- Rotor of a turbomolecular pump: bladed rows above a drag sleeve. Target 250 l/s of nitrogen with 6 mbar behind.
- 54,000 rpm, clockwise from above, in vacuum, up to 120 °C.
- Heights are from the shaft's shoulder. Shaft seat: 14.04 mm across, 0 to 30; its nut, 18 mm wide, bears at 31.5.
- Magnet rings and keeper, 30 mm outside, sit from 51.5 to 69.5. A fixed post enters them from above, 23 mm across, down to 43.2.
- Fixed vane discs have undersides at -3.5 and 5 (bore 86, height 3.1); 13.5, 25.5 and 37.5 (62, 4.5); 52.5 (45, 6.2). The wall round them is 131.6 mm inside.
- Grooved drag walls: a 105 mm bore from -52 to -18, and a 99.4 mm cylinder from -58 to -22.
- One balancing plane is needed here.
- We can't wind carbon fibre or harden aluminium.
- 3,000 yearly.

Stress picks the metal. The sleeve, 104 mm outside and 2 mm thick, runs at 288.4 m/s: 2,810 x 288.4² = 234 MPa as a free ring. 7075-T6 yields near 500 MPa cold, but after long heat only about 450 at 100 °C and 190 at 150 °C, so roughly 340 at 120 °C. That is still some 1.4 times the sleeve's stress, so sleeve and blades can be one piece, turned and five-axis milled from bar bought hardened.

Seven rows, 130 mm across, fit between the discs with 1.2 mm below each. From top to bottom the tips flatten from 40° to 20° and the roots move out from 21.5 to 47 mm radius as gas is compressed. Blades thin from about 1.8 to 1 mm to lighten their roots. The narrowest gaps between them are just over 3 mm, enough for a 3 mm cutter.

Shaft and magnets are shrunk in cold, by 0.04 and 0.11 mm on the diameter, with the rotor at 120 °C at most to keep its temper. A trough underneath separates a 22 mm boss from the bell, so the spreading bell doesn't open the shaft seat.

Eight M3 holes in the top collar take balance screws.

The part in build123d (millimetres):

```python
"""Rotor. z = 0 is 19 mm below the shaft's shoulder."""

from math import radians, sin, tan
from build123d import *

EDGE = 0.4
SLEEVE_R, SLEEVE_T, SLEEVE_H = 52, 2, 34  # in one piece with the rotor; 246 MPa at speed
FINE, MIDDLE, COARSE = (43, 20, 20), (31, 18, 28), (22.5, 16, 35)  # bore radius, vanes a half, vane angle
DISCS = (FINE, FINE, MIDDLE, MIDDLE, MIDDLE, COARSE)
ROTOR_H = 94.5
TIP_R = 65
COLLAR_R = 21.5
DRAG_HUB_H = 7.5
ROWS = [(11.3, 3, 47, 32, 20), (19.8, 3, 47, 32, 20), (28.3, 3, 43, 30, 20), (38.3, 5, 35, 24, 26),
        (50.3, 5, 35, 24, 28), (62.3, 8, 31, 20, 34), (79, 10.5, COLLAR_R, 16, 40)]  # z, height, root radius, blades, tip angle
BLADE_TWIST, BLADE_ROOT_T, BLADE_TIP_T, HUB_GAP = 14, 1.8, 1, 1
BALANCE_HOLES, BALANCE_Z, BALANCE_DEPTH = 8, 91.5, 8  # the finished rotor is balanced in two planes: this collar and a ring on the shaft
BELL_R, SEAT_R, SEAT_Z, SEAT_TOP, MAGNET_Z = 30, 7, 19, 50.5, 70.5
TROUGH_RS, TROUGH_TOP, TROUGH_CORNER = (11, 24), 33, 5  # leaves a boss round the shaft that speed doesn't widen
MAGNET_SHRINK = 0.11
OUTER_MAGNET = (12, 15)
DOWN = (Align.CENTER, Align.CENTER, Align.MAX)
CUT = Mode.SUBTRACT


def radial(angle, r, z):
    """A frame whose z points away from the pump's axis."""
    return Rot(0, 0, angle) * Plane((r, 0, z), (0, 1, 0), (1, 0, 0)).location


def outline(points):
    """A face through (x, y) or (x, y, corner radius)."""
    with BuildSketch() as sketch:
        Polygon(*[p[:2] for p in points], align=None)
        for x, y, r in (p for p in points if any(p[2:])):
            fillet(sketch.vertices().sort_by_distance((x, y, 0))[0], r)
    return sketch.face()


def turned(outside, inside, grooves=()):
    """Revolves the section between two profiles, less outside grooves (root radius, middle height, width)."""
    revolve(Plane.XZ * outline(outside + inside[::-1]), Axis.Z)
    for r, z, w in grooves:
        revolve(Plane.XZ * outline([(r, z - w / 2), (r + 4, z - w / 2), (r + 4, z + w / 2), (r, z + w / 2)]), Axis.Z, mode=CUT)


def bore(d, depth):
    Cylinder(d / 2, depth, align=DOWN, mode=CUT)


NECK_RS = [ROWS[0][2]] + [disc[0] - HUB_GAP for disc in DISCS]  # the hub under each row
ROTOR_FOOT = [(SLEEVE_R, -SLEEVE_H), (SLEEVE_R, DRAG_HUB_H)]
ROTOR_BELL = [(SLEEVE_R - SLEEVE_T, -SLEEVE_H), (SLEEVE_R - SLEEVE_T, 0, 2.5), (BELL_R, 0), (TROUGH_RS[1], SEAT_Z)]
ROTOR_BOSS = [*((r, TROUGH_TOP, TROUGH_CORNER) for r in TROUGH_RS[::-1]), (TROUGH_RS[0], SEAT_Z), (SEAT_R + 0.5, SEAT_Z), (SEAT_R, SEAT_Z + 0.5)]
RECESS_R = OUTER_MAGNET[1] - MAGNET_SHRINK / 2
ROTOR_RECESS = [(SEAT_R, SEAT_TOP), (OUTER_MAGNET[0], SEAT_TOP), (OUTER_MAGNET[0], MAGNET_Z), (RECESS_R, MAGNET_Z),
                (RECESS_R, ROTOR_H - 1), (RECESS_R + EDGE, ROTOR_H)]


def blade(h, root, angle):
    """Steeper and thicker at the root; the upper edge leads."""
    with BuildPart() as part:
        for x, a, t in ((root - 2, angle + BLADE_TWIST, BLADE_ROOT_T), (TIP_R + 0.5, angle, BLADE_TIP_T)):
            lean, w = h / 2 / tan(radians(a)), t / 2 / sin(radians(a))
            with BuildSketch(Plane.YZ.offset(x)):
                Polygon((lean - w, 0), (lean + w, 0), (w - lean, h), (-w - lean, h), align=None)
        loft(ruled=True)
        Cylinder(TIP_R, 4 * h, rotation=(0, 0, 180), mode=Mode.INTERSECT)
    return part.part


hub, below = [], DRAG_HUB_H
for (z, h, root, _, _), neck in zip(ROWS, NECK_RS):
    hub += [(neck, below), (neck, z), (root, z), (root, z + h)]
    below = z + h
with BuildPart() as part:
    turned(ROTOR_FOOT + list(dict.fromkeys(hub)) + [(COLLAR_R, ROTOR_H)], ROTOR_BELL + ROTOR_BOSS + ROTOR_RECESS)
    with PolarLocations(0, BALANCE_HOLES), Locations(radial(0, COLLAR_R, BALANCE_Z)):
        bore(3, BALANCE_DEPTH)
    for z, h, root, count, angle in ROWS:
        row = blade(h, root, angle)
        with Locations((0, 0, z)), PolarLocations(0, count, 180 / count):
            add(row)

result = part.part
```
